A service robot shows its eyes and short texts on an LED board inside its head. The face needs a window in front of it.

- The head's front shell is 2 mm ABS, curved both ways. Its opening is 202 mm wide and 179 mm high, with round corners and a top edge that dips in the middle.
- The LED board is 132 × 84 mm, with its middle 119 mm above the opening's lower edge, and about 60 mm behind the face.
- The lit signs must be readable in a bright room, and the board must not be seen when it is dark.
- The window is fitted from inside, before the head is closed, and shows no fastener.
- Guests touch it, and it is wiped daily.
- Needed: 150 a year.

Smoked acrylic answers the main demand: lit LEDs shine through, while the unlit board behind stays dark. It also takes wiping better than a painted or filmed window.

The wall is 2 mm, vacuum formed to the inside of the face so that it follows the opening's edge closely. It takes 3 mm sheet, because the dome has about 1.5 times the area of the flat sheet that it is drawn from. It is bonded behind the shell with a 0.1 mm glue line.

Because the shell hides its edge, the window doesn't need the opening's outline. It is trimmed square, 214 mm wide and 196 mm high, which is quick and avoids tight inner corners where acrylic cracks. The lap is 14 mm at the top and more than 6 mm at the middle of the sides. At the upper outer corners, where the head curves away, an upright rear cut at X = -40 would end about 1 mm ahead of the opening's edge, and leave a slit some 0.4 mm wide and 7 mm long as seen from the front. So the cut leans back by 2°, from X = -40 at the foot to -34 at these corners, which gives a lap of about 5 mm there. An upright cut at X = -35 would close the slit too, but under the chin it would run about 0.5 mm into the head's rear shell. The leaning cut clears that shell by more than 1 mm, and the strips inside the head's seam, which begin at X = -32, by 5 mm.

CAD program (CadQuery, mm):

```python
"""Visor, in its place on the robot: Z = 0 is the floor, the face looks to -X, and the opening's lower edge is at Z = 1243."""

import math
import cadquery as cq

HEIGHT = 1500
LIMB_WALL = 2
BOND = 0.1
CHIN_Z, HEAD_DRAFT, EAR_Y = 1231, 4, 108
HEAD_MIDDLE, HEAD_LENGTH, HEAD_WIDTH = (-54, 8, 31, 18), (108, 142, 148, 126), (84, 118, 130, 119)
VISOR_BACK, VISOR_FOOT, VISOR_TOP = -40, 1240, 1436
VISOR_LEAN = 2  # the rear cut leans back from the foot: it clears the rear shell under the chin, and laps the opening's upper corners


def steps(a, b, count):
    return [a + (b - a) * k / count for k in range(count + 1)]


def bezier(values, a):
    n, t = len(values) - 1, (a + 1) / 2
    return sum(math.comb(n, k) * t ** k * (1 - t) ** (n - k) * v for k, v in enumerate(values))


def globe(a, b, until=180):
    """The unit sphere about +Z: the angle from the pole is 90 degrees times the length of (a, b). Past an angle it goes on as a cone, for draft."""
    far = math.hypot(a, b) or 1e-12
    angle = math.radians(min(90 * far, until))
    on = far * math.pi / 2 - angle
    s = (math.sin(angle) + on * math.cos(angle)) / far
    return a * s, b * s, math.cos(angle) - on * math.sin(angle)


def egg(x, y, z):
    """The head's skin over a point of the unit sphere."""
    return cq.Vector(
        bezier(HEAD_MIDDLE, z) + bezier(HEAD_LENGTH, z) * x,
        bezier(HEAD_WIDTH, z) * y,
        (HEIGHT + CHIN_Z + (HEIGHT - CHIN_Z) * z) / 2,
    )


def head(a, b):
    """The head's skin about its front."""
    y, z, x = globe(a, b, 90 - HEAD_DRAFT)
    return egg(-x, -y, z)


def normal(point, a, b):
    return (point(a + 1e-3, b) - point(a - 1e-3, b)).cross(point(a, b + 1e-3) - point(a, b - 1e-3)).normalized()


def surface(lift):
    """A styled surface, lifted along its normal."""
    along, across = steps(-1.3, 1.3, 18), steps(-1.56, 1.2, 19)
    sections = []
    for a in along:
        points = [head(a, b) + normal(head, a, b) * lift for b in across]
        spline = cq.Edge.makeSpline(points, parameters=list(range(len(across))))
        sections.append(cq.Wire.assembleEdges([spline]))
    return cq.Solid.makeLoft(sections).Faces()[0]


def skin(inner, outer):
    """The wall between two lifts of a styled surface."""
    a, b = surface(inner), surface(outer)
    sides = [cq.Face.makeRuledSurface(e, f) for e, f in zip(a.Edges(), b.Edges())]
    return cq.Solid.makeSolid(cq.Shell.makeShell([a, b, *sides])).fix()


top_back = VISOR_BACK + (VISOR_TOP - VISOR_FOOT) * math.tan(math.radians(VISOR_LEAN))
trim = (
    cq.Workplane("XZ")
    .polyline([(-200, VISOR_FOOT), (VISOR_BACK, VISOR_FOOT), (top_back, VISOR_TOP), (-200, VISOR_TOP)])
    .close()
    .extrude(EAR_Y - 1, both=True)
)
result = cq.Workplane(obj=skin(-2 * LIMB_WALL - BOND, -LIMB_WALL - BOND)).intersect(trim)
```
